A servo's three-wire lead ends in this housing, which plugs into a radio receiver. Sizes in mm, from the mating face and the underside.
- Receiver pins: three, 0.64 square, 2.54 apart, 1.5 above the underside
- Receiver bay: takes a nose 8 wide, 3 high and up to 9.6 long; bevels of 0.6 along both upper edges key it
- Contacts: three crimped sockets, 1.36 square and 11.5 long, pushed in from behind until their front is 0.7 from the mating face
- Each contact has a sprung lance on top, 0.9 wide, standing 0.6 proud, with its tip 3.5 behind the contact's front
- People unplug it by the lead: allow 15 N over the three contacts
- Must be easy to grip; 60,000 a year

The contacts must click in and stay in, so each socket has a window in its roof from 0.7 to 4.4 mm. The lance springs up there and bears on the rear edge. At 5 N each, on roughly 0.9 x 0.5 mm, that is about 11 MPa, which PA6 carries. A shallow groove runs on behind each window.

The sockets are 1.48 mm square at the front and widen backward by 0.6° a side, so one slide can draw all three. About 0.77 mm of wall remains between them at the back. A second slide forms the funnels, 1.4 mm wide at the face, that guide the pins in.

The nose is 8 x 3 mm with the two 0.6 mm bevels. Behind it a 4.8 mm grip is 0.6 mm wider on one side and ends in a raised bead for the fingers. The whole is 14.4 mm long, so the contacts' crimps lie inside.

CAD program (build123d, mm):

```python
"""Plug housing."""

import math
from build123d import *

DEEP_DRAFT = 0.6
CLEAR = 0.2
PLUG_L, PLUG_W, PLUG_H, PLUG_PITCH = 14.4, 8.0, 3.0, 2.54  # sockets for 0.64 square pins at 2.54 pitch
PLUG_GRIP, PLUG_KEY, PLUG_BEVEL, PLUG_BEAD, PLUG_BEAD_L = 4.8, 0.6, 0.6, 0.3, 0.7
PLUG_NOSE, PLUG_WINDOW, PLUG_GROOVE, PLUG_SLOT_W = 0.7, 4.4, 9.0, 1.1
PLUG_NOTCH_L, PLUG_NOTCH_DEPTH = 2.6, 0.45
SOCKET_Z = 1.5
SOCKET_W = 1.48
SOCKET_YS = (-PLUG_PITCH, 0, PLUG_PITCH)


def plug_sockets(past=0.0):
    """The three drafted rooms for the contacts, from PLUG_NOSE behind the mating face to the plug's back, or beyond it by past."""
    with BuildPart() as rooms:
        for y in SOCKET_YS:
            with BuildSketch(Plane((PLUG_L + past, y, SOCKET_Z), x_dir=(0, 1, 0), z_dir=(-1, 0, 0))):
                side = SOCKET_W + 2 * (PLUG_L + past - PLUG_NOSE) * math.tan(math.radians(DEEP_DRAFT))
                Rectangle(side, side)
            extrude(amount=PLUG_L + past - PLUG_NOSE, taper=DEEP_DRAFT)
    return rooms.part


def plug_mouths():
    """The three funnels that lead the receiver's pins in."""
    with BuildPart() as mouths:
        for y in SOCKET_YS:
            with BuildSketch(Plane((0, y, SOCKET_Z), x_dir=(0, 1, 0), z_dir=(1, 0, 0))):
                Rectangle(1.4, 1.4)
            extrude(amount=PLUG_NOSE, taper=18)
    return mouths.part


with BuildPart() as plug:  # x = 0 is the mating face
    with BuildSketch():
        Rectangle(PLUG_L, PLUG_W, align=(Align.MIN, Align.CENTER))
        fillet(vertices().group_by(Axis.X)[0], 0.4)
    extrude(amount=PLUG_H, taper=DEEP_DRAFT)
    # Two bevels run from the mating face to the grip: they key the plug in the receiver's bay
    with BuildSketch(Plane.YZ):
        Polygon((PLUG_W / 2, PLUG_H - PLUG_BEVEL), (PLUG_W / 2, PLUG_H), (PLUG_W / 2 - PLUG_BEVEL, PLUG_H), align=None)
        mirror(about=Plane.YZ)
    extrude(amount=PLUG_L - PLUG_GRIP + CLEAR, dir=(1, 0, 0), mode=Mode.SUBTRACT)
    with BuildSketch():
        with Locations((PLUG_L, PLUG_KEY / 2)):
            Rectangle(PLUG_GRIP, PLUG_W + PLUG_KEY, align=(Align.MAX, Align.CENTER))
    extrude(amount=PLUG_H, taper=DEEP_DRAFT)
    with BuildSketch():
        with Locations((PLUG_L, PLUG_KEY / 2)):
            Rectangle(PLUG_BEAD_L, PLUG_W + PLUG_KEY + 2 * PLUG_BEAD, align=(Align.MAX, Align.CENTER))
    extrude(amount=PLUG_H + PLUG_BEAD, taper=DEEP_DRAFT)
    add(plug_sockets(), mode=Mode.SUBTRACT)
    add(plug_mouths(), mode=Mode.SUBTRACT)
    # A window for each contact's lance, which runs on as a groove
    with Locations(*[(PLUG_NOSE, y, PLUG_H) for y in SOCKET_YS]):
        Box(PLUG_WINDOW - PLUG_NOSE, PLUG_SLOT_W, PLUG_H - SOCKET_Z, align=(Align.MIN, Align.CENTER, Align.MAX), mode=Mode.SUBTRACT)
        Box(PLUG_GROOVE - PLUG_NOSE, PLUG_SLOT_W, 0.15, align=(Align.MIN, Align.CENTER, Align.MAX), mode=Mode.SUBTRACT)
    # The outer windows break out through the bevels
    with Locations(*[(PLUG_WINDOW, side * (PLUG_PITCH + PLUG_W / 2) / 2, PLUG_H) for side in (-1, 1)]):
        Box(PLUG_NOTCH_L, PLUG_W / 2 - PLUG_PITCH, PLUG_NOTCH_DEPTH, align=(Align.MAX, Align.CENTER, Align.MAX), mode=Mode.SUBTRACT)

result = plug.part
```
